In a servo's gear train this piece takes drive low down and passes it on higher up, turning on a fixed 1.5 mm pin above a plastic tower. From the underside of its lower teeth (z = 0), a 12-tooth pinion drives it between z = −0.4 and 1.8, and it drives a 45-tooth wheel, 13.9 mm across, between z = 6.3 and 8.8; both have module 0.3 and turn about one axis 8.4 mm away, with profile shifts of +0.4 and −0.4. Under the 45-tooth wheel hangs its own pinion, 6.4 mm across, down to z = 1.9. The tower is 6.2 mm across up to z = 2 and 4.2 up to z = 4.2, where the pin emerges; a cover stands at z = 9.1. The stages need 3.67:1 and 4.09:1, the output side carries 0.23 N·m at stall, and 200,000 are needed a year, running in grease.

The ratios give 44 teeth below and 11 above. The tower stands between them on the axis, so the piece becomes a hat: a wheel 1.5 mm thick, a hollow crown and a pinion on top.

The crown's 6.8 mm bore clears the tower by 0.3 mm a side and 0.1 at the top. It is 9 mm across outside, 0.7 mm clear of the pinion that hangs beside it, and ends at z = 5.9, because the 13.9 mm wheel sweeps over it from 6.3.

The pinion carries 0.23 / 0.00165 = 140 N, about 560 MPa at the tooth root over a 2.5 mm face, so it needs hardened steel. Metal injection moulding forms both sets of teeth and the hollow at once, where hobbing would mean two pieces and a joint. The bore is finished after moulding, 0.015 mm over the pin. It runs 4.7 mm through crown and pinion, which keeps the gear upright.

The part in FreeCAD (millimetres):

```python
"""Second gear."""

import math
import FreeCAD as App
import Part
from FreeCAD import Vector


class Gear:
    def __init__(self, module, teeth, shift, z0, z1):
        self.module = module
        self.teeth = teeth
        self.shift = shift
        self.z0 = z0
        self.z1 = z1


CORE_DRAFT = 0.6
LEAD_IN = 0.3
PRESSURE_ANGLE, BACKLASH, SHIFT, ROOT_FILLET = 20, 0.02, 0.4, 0.3  # the fillet in modules
WHEEL_2 = Gear(0.3, 44, -SHIFT, 28.2, 29.7)
PINION_2 = Gear(0.3, 11, SHIFT, 34.1, 37.2)
END_PIN_D = 1.5
PIN_PRESS = 0.005  # the m6 pins are so much over size, and tight in their seats
PIN_PLAY = 0.015
END_BORE = END_PIN_D + PIN_PRESS + PIN_PLAY
BREAK = 0.1  # lead-in of the small bores
HAT_D, HAT_BORE, HAT_ROOF_Z = 9, 6.8, 32.5  # crown of gear 2


def polar(r, angle):
    return Vector(r * math.cos(math.radians(angle)), r * math.sin(math.radians(angle)), 0)


def pitch_d(gear):
    return gear.module * gear.teeth


def tip_d(gear):
    return gear.module * (gear.teeth + 2 + 2 * gear.shift)


def root_d(gear):
    return gear.module * (gear.teeth - 2.5 + 2 * gear.shift)


def half_pitch(gear):
    return 180 / gear.teeth


def half_tooth(gear, r):
    """Half the angle that an involute tooth takes up at radius r."""
    alpha = math.radians(PRESSURE_ANGLE)
    at_r = math.acos(min(pitch_d(gear) / 2 * math.cos(alpha) / r, 1))
    extra = (2 * gear.shift * gear.module * math.tan(alpha) - BACKLASH) / pitch_d(gear)
    return half_pitch(gear) / 2 + math.degrees(extra + math.tan(alpha) - alpha - math.tan(at_r) + at_r)


def arc(a, b, c):
    return Part.Arc(a, b, c).toShape()


def tangent_arc(start, end, tangent):
    """Arc from start to end that leaves start along the unit vector tangent."""
    chord = end - start
    toward_middle = tangent + chord / chord.Length
    middle = start + toward_middle * (chord.Length / toward_middle.Length ** 2)
    return arc(start, middle, end)


def gear_outline(gear):
    """Spur teeth with rounded roots, the first on +x."""
    root, tip, blend = root_d(gear) / 2, tip_d(gear) / 2, ROOT_FILLET * gear.module
    foot = max(root + blend, pitch_d(gear) / 2 * math.cos(math.radians(PRESSURE_ANGLE)))
    flank = [(r, half_tooth(gear, r)) for r in (foot, (foot + tip) / 2, tip)]
    step, low, high = 2 * half_pitch(gear), flank[0][1], flank[2][1]
    floor = low + math.degrees(blend / root)
    edges = []
    for at in (k * step for k in range(gear.teeth)):
        sides = []
        for side in (-1, 1):
            rise = [tangent_arc(polar(root + blend, at + side * low), polar(root, at + side * floor), polar(-1, at + side * low))]
            if foot > root + blend:
                rise.append(Part.LineSegment(polar(root + blend, at + side * low), polar(foot, at + side * low)).toShape())
            rise.append(arc(*[polar(r, at + side * half) for r, half in flank]))
            sides.append(rise)
        edges += sides[0]
        edges.append(arc(polar(tip, at - high), polar(tip, at), polar(tip, at + high)))
        edges += reversed(sides[1])
        edges.append(arc(polar(root, at + floor), polar(root, at + step / 2), polar(root, at + step - floor)))
    return Part.Face(Part.Wire(edges))


def drafted_plug(d, z, height, rounding):
    """A round plug that narrows upwards, with a rounded top edge."""
    plug = Part.makeCone(d / 2, d / 2 - height * math.tan(math.radians(CORE_DRAFT)), height, Vector(0, 0, z))
    top = [e for e in plug.Edges if e.CenterOfMass.z > z + height - 0.01]
    return plug.makeFillet(rounding, top)


def cluster_body(wheel, pinion):
    """A wheel and its pinion in one piece, without the bore, on z = 0. A pinion that stands higher is carried by a hollow crown."""
    z0 = min(wheel.z0, pinion.z0)
    parts = []
    if pinion.z0 > wheel.z1:
        parts.append(drafted_plug(HAT_D, wheel.z1 - z0, pinion.z0 - wheel.z1, 2 * LEAD_IN))
    for teeth, turn in ((wheel, half_pitch(wheel)), (pinion, 0)):
        outline = gear_outline(teeth)
        outline.rotate(Vector(0, 0, 0), Vector(0, 0, 1), turn)
        outline.translate(Vector(0, 0, teeth.z0 - z0))
        parts.append(outline.extrude(Vector(0, 0, teeth.z1 - teeth.z0)))
    body = parts[0].multiFuse(parts[1:]).removeSplitter()
    if pinion.z0 > wheel.z1:
        body = body.cut(drafted_plug(HAT_BORE, 0, HAT_ROOF_Z - z0, LEAD_IN))
    return body


wheel = WHEEL_2
pinion = PINION_2
bore = END_BORE

z0 = min(wheel.z0, pinion.z0)
foot = (HAT_ROOF_Z if pinion.z0 > wheel.z1 else z0) - z0
top = max(wheel.z1, pinion.z1) - z0

gear = cluster_body(wheel, pinion)
gear = gear.cut(Part.makeCylinder(bore / 2, top - foot, Vector(0, 0, foot)))
gear = gear.cut(Part.makeCone(bore / 2 + BREAK, bore / 2, BREAK, Vector(0, 0, foot)))
gear = gear.cut(Part.makeCone(bore / 2, bore / 2 + BREAK, BREAK, Vector(0, 0, top - BREAK)))

result = gear
Part.show(result)
```
